- Holds a servo motor's encoder board over its spinning code disc and keeps the bracket's heat from both.
- Datum: bracket seat z = 0, board on +z; angles anticlockwise, seen from the board.
- Bracket, up to about 100 °C: locating bore 62 mm, 2.5 deep; M3 threads at radius 22, at 0° and 200°.
- Board: 62 mm across, 1.6 thick, its near face at z = 17.7. Holes of 2.4 at radius 27.5, at 45°, 150° and 270°; locating holes of 1.9 at radius 28, at 195° and 340°. Its three tapping screws are 2.2 x 6.5.
- Disc: 44 mm across, z = 14.1 to 15.1. Its hub is 20 mm across, from z = 1.5 up.
- The hub's set screw at z = 6 is reached with a key from 305°.
- Cover: bore 70 mm.
- 20,000 a year.

Heat and position decide the material. PPS with 40 % glass stays stiff at 100 °C and conducts far less than metal, and moulding gives all the posts in one piece.

The base is a shallow cup, 61.75 mm across to drop into the 62 mm bore. Its floor is 2.5 mm thick, with a 24 mm hole round the hub. The wall, about 2 mm thick, rises to the board and shades the disc.

Three posts, merged with the wall, carry the board and clear the disc by 3 mm. Their screws form their own threads in 1.9 mm pilots 6.5 mm deep. A tapered lead-in at each mouth keeps the first thread from splitting the brittle, glass-filled post.

Two 1.8 mm pegs locate the board, so the screws only clamp it. A 9 mm notch in the wall at 305° lets the key through to the set screw.

The model, in FreeCAD:

```python
"""Encoder base. Carries the board, shades the disc and keeps the bracket's heat from both. Origin: its seat; the wall stands along +z.
PAD_Z, BOARD_Z and the angles are the motor's: its heights fall from the seat toward the board, and its angles run clockwise, seen from the board."""

import FreeCAD as App
import Part
from FreeCAD import Vector
from math import radians, sin, tan

PAD_Z = 36  # seat of the encoder and its cover
KEY_ANGLE = 55  # where the key for the hub's set screw comes in
BASE_SEAT_D = 62
BASE_T, BASE_HOLE, BASE_WALL, BASE_SCREW_R, BASE_NOTCH, BASE_PLAY = 2.5, 24, 2, 22, 9, 0.25
BASE_ANGLES, BOARD_ANGLES = (0, 160), (90, 210, 315)  # uneven, so that base and board fit one way only
BOARD_T = 1.6
BOARD_Z = 16.7
BOARD_SCREW_R = 27.5
BOARD_SCREW_HOLE = 2.4
BOARD_PILOT_D, BOARD_PILOT_DEPTH, BOARD_PILOT_CONE = 1.9, 6.5, 30  # 0.86 d and a lead-in one pitch deep, so that the screws don't split the glass-filled posts
BOARD_PEG_R = 28
BOARD_PEG_ANGLES = (20, 165)
BOARD_PEG_D = 1.8

Z_AXIS = Vector(0, 0, 1)


def lean(depth, angle):
    return depth * tan(radians(angle))


def profile(points):
    """A closed outline; a third number rounds that corner."""
    corners = [Vector(p[0], 0, p[1]) for p in points]
    spans = []
    for i, p in enumerate(points):
        corner = corners[i]
        if len(p) == 2:
            spans.append([corner])
            continue
        radius = p[2]
        a = (corners[i - 1] - corner).normalize()
        b = (corners[(i + 1) % len(corners)] - corner).normalize()
        half = a.getAngle(b) / 2
        reach = radius / tan(half)
        middle = (a + b).normalize() * (radius / sin(half) - radius)
        spans.append([corner + a * reach, corner + middle, corner + b * reach])
    edges = []
    for i, span in enumerate(spans):
        edges.append(Part.makeLine(spans[i - 1][-1], span[0]))
        if len(span) == 3:
            edges.append(Part.Arc(*span).toShape())
    return Part.Face(Part.Wire(edges))


def around(shape, angles):
    """Copies of a shape about the z axis, at clockwise angles."""
    return [shape.rotated(Vector(0, 0, 0), Z_AXIS, -a) for a in angles]


r, height = (BASE_SEAT_D - BASE_PLAY) / 2, PAD_Z - BOARD_Z - BOARD_T


def post(d, place_r):
    """Drafted post that grows downward and ends within the floor."""
    return Part.makeCone(d / 2 + lean(height - 1, 0.6), d / 2, height - 1, Vector(place_r, 0, 1))


base = profile([
    (BASE_HOLE / 2, 0),
    (r, 0),
    (r - lean(height, 1), height),
    (r - BASE_WALL, height),
    (r - BASE_WALL - lean(height, 1), BASE_T, 1),
    (BASE_HOLE / 2, BASE_T),
]).revolve(Vector(0, 0, 0), Z_AXIS, 360)
base = base.rotated(Vector(0, 0, 0), Z_AXIS, -BOARD_ANGLES[0])  # hides the wall's seam in a post
posts = around(post(4.8, BOARD_SCREW_R), BOARD_ANGLES) + around(post(3.4, BOARD_PEG_R), BOARD_PEG_ANGLES)
base = base.multiFuse(posts).removeSplitter()

peg = Part.makeCylinder(BOARD_PEG_D / 2, BOARD_T, Vector(BOARD_PEG_R, 0, height))
peg = peg.fuse(Part.makeCone(BOARD_PEG_D / 2, BOARD_PEG_D / 2 - 0.4, 0.4, Vector(BOARD_PEG_R, 0, height + BOARD_T)))
base = base.multiFuse(around(peg, BOARD_PEG_ANGLES)).removeSplitter()

notch = profile([
    (-BASE_NOTCH / 2, BASE_T + 1, 1),
    (BASE_NOTCH / 2, BASE_T + 1, 1),
    (BASE_NOTCH / 2 + 0.8, height + 1),
    (-BASE_NOTCH / 2 - 0.8, height + 1),
]).extrude(Vector(0, -6, 0))
notch.translate(Vector(0, 5 - r, 0))
base = base.cut(notch.rotated(Vector(0, 0, 0), Z_AXIS, 90 - KEY_ANGLE))  # lets the key reach the hub's set screw

lead_in = (BOARD_SCREW_HOLE - BOARD_PILOT_D) / 2 / tan(radians(BOARD_PILOT_CONE / 2))
pilot = Part.makeCylinder(BOARD_PILOT_D / 2, BOARD_PILOT_DEPTH - lead_in, Vector(BOARD_SCREW_R, 0, height - BOARD_PILOT_DEPTH))
pilot = pilot.fuse(Part.makeCone(BOARD_PILOT_D / 2, BOARD_SCREW_HOLE / 2, lead_in, Vector(BOARD_SCREW_R, 0, height - lead_in)))
base_screw = Part.makeCylinder(3.4 / 2, BASE_T, Vector(BASE_SCREW_R, 0, 0))
for hole in around(pilot, BOARD_ANGLES) + around(base_screw, BASE_ANGLES):
    base = base.cut(hole)

result = base.removeSplitter()
Part.show(result)
```
